This shelf ties the two side walls of a small desktop tower together and is the floor of its drive bay. Datum: middle of the front edge, x across, y to the rear.

- Side walls: inner faces at x ±39.5, 5 mm thick, slotted at y 0–27.8, 55.6–83.4 and 111.2–134.
- Back panel: front face at y 134, rear face at 139. An M3 × 12 screw enters at x 22.5.
- Standing on the shelf, each 5 mm thick: two uprights (inner faces x ±28, feet y 0–27.8 and 55.6–83.4), a cross panel (x ±28, from y 14.2, foot x ±14) and a servo plate (x −12 to −7, y 19.2–86, foot y 30–78).
- Passing through: a battery 17.5 × 26.5 mm at (22.5, 108), a sensor's pins and wires at the front middle, below a plug 8.8 mm wide, and a finished wiring harness near x 4.5 at the rear.
- An M12 bolt at (−20, 110) carries 0.3 kg of ballast. The servo plate pushes with up to about 30 N, mostly downward.
- Dry indoor use; 10 a year.

The loads are small and nearly everything asked for is an outline, so I laser-cut the shelf from 5 mm birch plywood. Three tabs a side fill the walls' slots. The slots for the standing panels are 0.2 mm larger than their tabs, for glue.

The battery gets a pocket of 18.5 × 27.5 mm, 1 mm larger than its case each way. The harness arrives with its plugs already soldered on, so its 9 mm notch is open to the rear and the wires are laid in sideways. A front notch, 12.6 × 6.6 mm, takes the sensor's pins and wires.

A thread cut in the edge of plywood would soon strip. The back's screw therefore runs in a 3.4 mm slot with a 5.7 × 2.6 mm cross slot for an M3 nut. The strips between battery pocket, harness notch and screw slot are about 4 mm wide. The bolt hole is 13 mm.

CAD program (CadQuery, mm):

```python
"""Lower shelf."""

import cadquery as cq

PLY = 5  # 5 mm birch plywood; each sheet is gauged before it is cut, and sanded down to size if it is over
PLAY = 0.2  # glue gap of one ply in its slot
WIDTH = 89
DEPTH = 139
INNER = WIDTH - 2 * PLY
BACK_Y = DEPTH - PLY
TAB = DEPTH / 5
LOWER_TABS = [(0, TAB), (2 * TAB, 3 * TAB), (4 * TAB, BACK_Y)]
UPRIGHT_X = 28  # inner faces
UPRIGHT_FEET = LOWER_TABS[:2]
RECESS_Y = 14.2
RECESS_FOOT = (-14, 14)
NOTCH_WIDTH, NOTCH_DEPTH = 12.6, 6.6  # for the sensor's plug and wires
HARNESS_NOTCH = (0, 9, 106, DEPTH, 2)  # in the lower shelf, open to the rear, so that the finished harness is laid in
BACK_SCREW_X, BACK_SCREW_LENGTH, BACK_HOLE_D = 22.5, 12, 3.4  # the back comes off for battery and cords
NUT_Y, NUT_SLOT = BACK_Y - 3.6, (5.7, 2.6)  # an M3 nut is set with epoxy in the cross slot
PLATE_X = -12
PLATE_TAB = (30, 78)  # into the shelves above and below
SERVO_X = PLATE_X + PLY
BATTERY_WIDTH = 26.5
BATTERY_DEPTH = 17.5
BATTERY_AT = (22.5, 108)
BATTERY_ROOM = 1
BALLAST_AT = (-20, 110)
BALLAST_HOLE_D = 13


def patch(x0, x1, y0, y1, corner=0, play=0):
    """A rectangle one ply thick: a tab, or with play its slot."""
    body = (
        cq.Workplane("XY", origin=((x0 + x1) / 2, (y0 + y1) / 2, 0))
        .rect(x1 - x0 + play, y1 - y0 + play)
        .extrude(PLY)
    )
    return body.edges("|Z").fillet(corner) if corner else body


def both_sides(inner, spans):
    """Tabs or slots one ply wide, left and right, outside that half width."""
    return [(x, x + PLY, a, b) for x in (-inner - PLY, inner) for a, b in spans]


def panel(spans, slots=(), windows=(), holes=()):
    """A plywood panel, lying flat: its field with tabs, less slots, windows and round holes (x, y, d)."""
    field, *tabs = spans
    part = patch(*field)
    for tab in tabs:
        part = part.union(patch(*tab))
    for slot in slots:
        part = part.cut(patch(*slot, play=PLAY))
    for window in windows:
        part = part.cut(patch(*window))
    for x, y, d in holes:
        part = part.cut(cq.Workplane("XY").center(x, y).circle(d / 2).extrude(PLY))
    return part


def shelf_spans(tabs):
    return [(-INNER / 2, INNER / 2, 0, BACK_Y), *both_sides(INNER / 2, tabs)]


def around(centre, width, height, corner=0):
    return (centre[0] - width / 2, centre[0] + width / 2, centre[1] - height / 2, centre[1] + height / 2, corner)


def nut_slot(x):
    """A cross slot in a shelf's rear edge, for a screw of the back and its nut."""
    shank = (x - BACK_HOLE_D / 2, x + BACK_HOLE_D / 2, DEPTH - BACK_SCREW_LENGTH - 1, DEPTH, 0)
    return [shank, around((x, NUT_Y - NUT_SLOT[1] / 2), *NUT_SLOT)]


BATTERY_POCKET = around(BATTERY_AT, BATTERY_DEPTH + BATTERY_ROOM, BATTERY_WIDTH + BATTERY_ROOM, 2)

slots = [*both_sides(UPRIGHT_X, UPRIGHT_FEET), (*RECESS_FOOT, RECESS_Y, RECESS_Y + PLY), (PLATE_X, SERVO_X, *PLATE_TAB)]
notch = (-NOTCH_WIDTH / 2, NOTCH_WIDTH / 2, -1, NOTCH_DEPTH, 0)

result = panel(shelf_spans(LOWER_TABS), slots, [notch, BATTERY_POCKET, HARNESS_NOTCH, *nut_slot(BACK_SCREW_X)], [(*BALLAST_AT, BALLAST_HOLE_D)])
```
